Under a drone's nose, a camera gimbal of up to 1.4 kg hangs from a quick-release coupling, and this part carries that coupling on four rubber dampers whose upper ends are fixed to the aircraft. Taking the centre of the coupling's top face as datum, its four M3 threads lie on a 30 mm circle at 45°, its body is 44 mm across and reaches 19 mm down, and three leads of 2 to 3 mm enter it from above near the middle. The dampers stand at x ±50 and y ±59 mm, and their lower necks, 7 mm across, have grooves from 17 to 20 mm below the datum; the part sees 3 g in gusts and landings, out in the rain, and 8,000 are needed a year.

The coupling's seat is 20 mm above the lower faces of the dampers' grooves, so the part has to be dished. A casting could do it, but one sheet with four bends is lighter on tooling. The grooves fix the thickness at 3 mm. I use 5052-H32, which bends well with an inner radius of 3 mm, blank it in a die and anodise it.

A flat deck 52 mm wide lies on the coupling. From each end two arms slope down at 42°, clear of the coupling's 44 mm body, to level pads with 7 mm holes. All four bend lines are parallel, so the blank is never turned sideways on the brake.

At 3 g each damper takes 1.4 × 9.81 × 3 / 4 = 10 N. Over 45 mm that bends an arm, about 9 mm wide on its slope, with 0.46 N m, or 34 MPa, far below yield. A 12 mm hole in the middle lets the leads through.

CAD program (CadQuery, mm):

```python
"""Damper plate."""

import math
import cadquery as cq

M3_CLEAR = 3.4
DAMPER_AT = (50, 59)
DAMPER_HALF = 8
DAMPER_NECK = 7
SHEET = 3
SHEET_K = 0.38
DECK_Z = 9
DECK_HALF = 23
COUPLING_PCD = 30


def sin(degrees):
    return math.sin(math.radians(degrees))


def cos(degrees):
    return math.cos(math.radians(degrees))


def tan(degrees):
    return math.tan(math.radians(degrees))


def bend_width(angle):
    """The flat length of a bend whose inner radius is one sheet thickness."""
    return math.radians(abs(angle)) * SHEET * (1 + SHEET_K)


def bend(x0, x1, y, z, axis_z, angle):
    """The sheet's section at y, with its underside at z, turned about an axis parallel to x."""
    return (
        cq.Workplane("XZ", origin=((x0 + x1) / 2, y, 0))
        .center(0, z + SHEET / 2)
        .rect(x1 - x0, SHEET)
        .revolve(angle, (0, axis_z - z - SHEET / 2), (-1, axis_z - z - SHEET / 2))
    )


def damper_plate():
    """An X from the coupling's deck down to the four dampers."""
    x, y = DAMPER_AT
    drop, slope = DECK_Z + DAMPER_HALF + SHEET, 42
    setback = 1.5 * SHEET * tan(slope / 2)
    deck_end = DECK_HALF + 2 - setback
    foot_start = DECK_HALF + 2 + drop / tan(slope) + setback
    a = deck_end + bend_width(slope) / 2
    inner, outer = DECK_HALF - 11, DECK_HALF + 3

    # deck, notched between the arms
    deck = (
        cq.Workplane("XY")
        .rect(2 * outer, 2 * deck_end)
        .extrude(SHEET)
        .cut(
            cq.Workplane("XY")
            .pushPoints([(0, a), (0, -a)])
            .rect(2 * inner, 10)
            .extrude(SHEET)
        )
        .edges("|Z")
        .edges(cq.selectors.BoxSelector((-inner - 1, -a + 4, -1), (inner + 1, a - 4, SHEET + 1)))
        .fillet(2)
    )
    deck = (
        deck.faces(">Z")
        .workplane(origin=(0, 0, 0))
        .hole(12)
        .faces(">Z")
        .workplane(origin=(0, 0, 0))
        .polarArray(COUPLING_PCD / 2, 45, 360, 4)
        .hole(M3_CLEAR)
    )

    # sloping arm, drawn in its own plane from the end of the upper bend
    length = drop / sin(slope) - 2 * setback
    lead = 2.5 - bend_width(slope) / 2
    profile = (
        cq.Sketch()
        .polygon([
            (outer, 0),
            (outer, lead),
            (x + 7.5, length - lead),
            (x + 7.5, length),
            (x - 7.5, length),
            (x - 7.5, length - lead),
            (inner, lead),
            (inner, 0),
            (outer, 0),
        ])
        .vertices("not (<Y or >Y)")
        .fillet(2)
    )
    arm_plane = cq.Plane(
        origin=(0, deck_end + SHEET * sin(slope), SHEET * cos(slope) - SHEET),
        xDir=(1, 0, 0),
        normal=(0, sin(slope), cos(slope)),
    )
    arm = cq.Workplane(arm_plane).placeSketch(profile).extrude(SHEET)

    # foot on the damper
    foot_end = y + 8
    foot = (
        cq.Workplane("XY", origin=(x, (foot_start + foot_end) / 2, -drop))
        .rect(15, foot_end - foot_start)
        .extrude(SHEET)
        .edges("|Z and >Y")
        .fillet(7)
        .cut(cq.Workplane("XY", origin=(x, y, -drop)).circle(DAMPER_NECK / 2).extrude(SHEET))
    )

    leg = (
        arm.union(bend(inner, outer, deck_end, 0, -SHEET, slope))
        .union(bend(x - 7.5, x + 7.5, foot_start, -drop, 2 * SHEET - drop, slope))
        .union(foot)
    )
    pair = leg.union(leg.mirror("YZ"))
    return deck.union(pair).union(pair.mirror("XZ"))


result = damper_plate()
```
